Please design the right pillar of our grinder's front. It closes the corner between front opening and side door, and carries the operator's controls. x runs right from the machine's middle, y back from the front face, z up from the floor.

- Visible outline: x 405 to 600, z 790 to 1800, front at y 0.
- Frame post: its right side is x 580, from y 80 back, with M4 threads at y 99, z 850, 1280, 1690. The side door begins at y 116.
- Frame tube: from y 80 back, z 1720 to 1780, x up to 520.
- Sill, header and console end against x 405. Their M3 screws: y 20, z 814, 848, 1714, 1766; y 110, z 1354, 1626. A door channel sticks there too, at y 43 to 52.
- Controls at x 502: stop switch 22 mm, z 1471; lamp 16, z 1388; key switch 22, z 1347; hose elbow 12, z 887.
- Wand holder: M4 at x 533, z 861 and 900.

Hands strike the stop switch. Clean room; 60 a year.

This is a visible skin with many holes, wanted 60 times a year, so I laser and fold it from 1.5 mm stainless 304 and brush it. Press tools would not pay, and bare stainless has no paint to chip where hands work.

The section is an open box 195 mm wide. Its inner side goes back 125 mm, because the console's screws sit at y 110. That side would run into the frame's top tube, so it is cut away from y 78 and z 1718, 2 mm clear of the tube.

The outer side stops at y 109, 7 mm before the door. There it folds in by 20 mm and forward again into a 15 mm lip, which lies flat on the post. Three 8 mm holes in the outer side let the M4 screws and a key through to the lip, so no head stands out.

The M3 threads are cut straight in the sheet. Three turns are enough for light trim. The top edge is bent with an 8 mm inside radius.

The model, in CadQuery:

```python
"""Right pillar."""

import cadquery as cq

WIDTH = 1200
HEIGHT = 1800
SIDE = WIDTH / 2
PROFILE = 60
POST_X, POST_Y = 550, 110
FRAME_X = POST_X + PROFILE / 2
FRAME_TOP = 1780
SKIN = 1.5  # sheet of all covers
BEND = 2 * SKIN  # outside radius of a fold
COVER_DEEP, COVER_LIP, COVER_EDGE = SIDE - FRAME_X, 15, 10  # edge: from a cover's rim to its screws
BELT_Z = 790
SEAM = 2
LIP_SCREW = SEAM / 2 + COVER_EDGE  # from the middle of a post
OPENING = 405  # half the width between the pillars
FRONT_DEEP, RETURN_DEEP, BROW_R = POST_Y - 1, 125, 8
POST_FRONT = POST_Y - PROFILE / 2
CONSOLE_Y = 90
SILL_TAB_Z, HEADER_TAB_Z, CONSOLE_TAB_Z = (800, 862), (1700, 1780), (1340, 1640)
TAB_HOLES = [
    (y, z)
    for y, zs in ((20, SILL_TAB_Z), (20, HEADER_TAB_Z), (CONSOLE_Y + 20, CONSOLE_TAB_Z))
    for z in (zs[0] + 14, zs[1] - 14)
]
PILLAR_SCREW_Z = (850, 1280, 1690)
CONTROL_X, STOP_Z, LAMP_Z, KEY_Z = 502, 1471, 1388, 1347
WAND_X = 533
WAND_Z = 833
ELBOW_Z = 887

brow = HEIGHT - BROW_R - SKIN

# Folded front, side and rear lip
pillar = (
    cq.Workplane("XY", origin=(0, 0, BELT_Z))
    .moveTo(OPENING, RETURN_DEEP)
    .lineTo(OPENING, BEND)
    .tangentArcPoint((OPENING + BEND, 0), relative=False)
    .lineTo(SIDE - BEND, 0)
    .tangentArcPoint((SIDE, BEND), relative=False)
    .lineTo(SIDE, FRONT_DEEP - BEND)
    .tangentArcPoint((SIDE - BEND, FRONT_DEEP), relative=False)
    .lineTo(FRAME_X + BEND, FRONT_DEEP)
    .tangentArcPoint((FRAME_X, FRONT_DEEP - BEND), relative=False)
    .lineTo(FRAME_X, FRONT_DEEP - COVER_LIP)
    .lineTo(FRAME_X + SKIN, FRONT_DEEP - COVER_LIP)
    .lineTo(FRAME_X + SKIN, FRONT_DEEP - BEND)
    .tangentArcPoint((FRAME_X + BEND, FRONT_DEEP - SKIN), relative=False)
    .lineTo(SIDE - BEND, FRONT_DEEP - SKIN)
    .tangentArcPoint((SIDE - SKIN, FRONT_DEEP - BEND), relative=False)
    .lineTo(SIDE - SKIN, BEND)
    .tangentArcPoint((SIDE - BEND, SKIN), relative=False)
    .lineTo(OPENING + BEND, SKIN)
    .tangentArcPoint((OPENING + SKIN, BEND), relative=False)
    .lineTo(OPENING + SKIN, RETURN_DEEP)
    .close()
    .extrude(brow - 1 - BELT_Z)
)

# Side wall beside the brow
side_top = cq.Workplane("XY", origin=(SIDE - SKIN, BROW_R, brow - 1)).box(
    SKIN, FRONT_DEEP - BEND - BROW_R, HEIGHT - brow, centered=False
)

# Rounded brow and top
top = (
    cq.Workplane("YZ", origin=(OPENING + BEND, 0, 0))
    .moveTo(FRONT_DEEP, HEIGHT)
    .lineTo(BROW_R + SKIN, HEIGHT)
    .tangentArcPoint((0, brow), relative=False)
    .lineTo(0, brow - 10)
    .lineTo(SKIN, brow - 10)
    .lineTo(SKIN, brow)
    .tangentArcPoint((BROW_R + SKIN, HEIGHT - SKIN), relative=False)
    .lineTo(FRONT_DEEP, HEIGHT - SKIN)
    .close()
    .extrude(SIDE - OPENING - 2 * BEND)
)

beam_notch = cq.Workplane(
    "XY", origin=(OPENING - 5, POST_FRONT - 2, FRAME_TOP - PROFILE - 2)
).box(
    10, RETURN_DEEP - POST_FRONT + 2, HEIGHT - FRAME_TOP + PROFILE + 2, centered=False
)

pillar = pillar.union(side_top).union(top).cut(beam_notch)  # passes the top beam

# Screws to the post, with access through the side
pillar = (
    pillar.copyWorkplane(cq.Workplane("YZ", origin=(SIDE, 0, 0)))
    .pushPoints([(POST_Y - LIP_SCREW, z) for z in PILLAR_SCREW_Z])
    .cboreHole(4.5, 8, COVER_DEEP - SKIN, COVER_DEEP)
)

# Controls
for d, z in ((22.3, STOP_Z), (16.2, LAMP_Z), (22.3, KEY_Z), (12.2, ELBOW_Z)):
    pillar = (
        pillar.copyWorkplane(cq.Workplane("XZ"))
        .pushPoints([(CONTROL_X, z)])
        .hole(d, SKIN)
    )

# Tapped M3 holes for the tabs
pillar = (
    pillar.copyWorkplane(cq.Workplane("YZ", origin=(OPENING + SKIN, 0, 0)))
    .pushPoints(TAB_HOLES)
    .hole(3, SKIN)
)

# Wand holder screws
pillar = (
    pillar.copyWorkplane(cq.Workplane("XZ"))
    .pushPoints([(WAND_X, WAND_Z + z) for z in (28, 67)])
    .hole(4.5, SKIN)
)

result = pillar
```
